In a small drum counter this part passes the carry from one drum to the next. Heights are in mm from the upper face of the lower drum.

- It turns on a fixed steel pin of 1.5 mm, 8.4 mm from the drums' axis, in a gap 3.3 mm high between the drums.
- The lower drum carries a disc, 12.8 mm across, from 0 to 1. The disc has one notch, and beside it two teeth reach up to 2.
- The upper drum carries a 20-tooth gear from 2.05 to 3.3. All teeth are module 0.6 with a 20° pressure angle.
- Once a turn, the two teeth must move the upper drum by exactly a tenth. For the rest of the turn it must stay locked.
- The upper drum's lower face is relieved by 0.5 mm between 6.45 and 7.4 mm from its axis. Trimmed gates can stand 0.5 mm proud.
- It runs dry and is steamed at 121 °C.
- Each counter has two: 10,000 a year.

Two teeth a turn must become a tenth of a turn on a 20-tooth gear, so the pinion passes them on one for one. Eight teeth suit this: two of them are a quarter turn, and after each carry the pinion stands the same way again. With module 0.6 the centre distance is 0.6 x (20 + 8) / 2 = 8.4 mm.

The locking comes from leaving teeth out. Over the lowest 1.1 mm, level with the disc, only every second tooth remains. Two of these four long teeth straddle the disc's rim and cannot turn until the notch arrives. A full set would foul the disc, since a tooth pointing at it reaches to 5.4 mm from the drums' axis and the disc's radius is 6.4 mm.

It is moulded in PVDF, which runs dry on steel and bears steam. The height is 3.1 mm in the 3.3 mm gap and the bore 1.6 mm. The teeth are 0.16 mm thinner than standard, so they do not bind. The gate goes on the upper end face, where its stub passes under the drum's relief.

The part in build123d (millimetres):

```python
"""Pinion. Heights are from its lower end face, 0.1 mm above the lower drum when centred in the gap; the drums' axis lies toward +x."""

from functools import cache
from math import acos, cos, pi, radians, sin, tan
from build123d import *

MODULE = 0.6
PINION_TEETH = 8
RING_PITCH = 6.3
DRUM_H = 3
PIN_D = 1.5


def tooth(teeth, tip, backlash=0.16):
    """One involute tooth along +x."""
    base, root = MODULE * teeth / 2 * cos(radians(20)), MODULE * (teeth / 2 - 1.25)

    def flank(r):
        roll = acos(min(base / r, 1))
        half = (pi / 2 - backlash / MODULE) / teeth + tan(radians(20)) - radians(20) - tan(roll) + roll
        return r * cos(half), r * sin(half)
    with BuildSketch() as shape:
        with BuildLine():
            Polyline((root - 0.2, 0), flank(root - 0.2), flank(base))
            ThreePointArc(flank(base), flank((base + tip) / 2), flank(tip))
            Line(flank(tip), (flank(tip)[0], 0))
            mirror(about=Plane.XZ)
        make_face()
    return shape.sketch


@cache
def make_pinion():  # four long teeth ride on the locking disc
    with BuildPart() as pinion:
        for count, start, height in ((PINION_TEETH // 2, 45, 0), (PINION_TEETH, 0, 1.1)):
            with BuildSketch(Plane.XY.offset(height)):
                Circle(MODULE * (PINION_TEETH / 2 - 1.25))
                with PolarLocations(0, count, start_angle=start):
                    add(tooth(PINION_TEETH, MODULE * (PINION_TEETH / 2 + 1)))
            extrude(amount=RING_PITCH - DRUM_H - 0.2 - height)
        Hole(PIN_D / 2 + 0.05)
    return pinion.part


result = make_pinion()
```
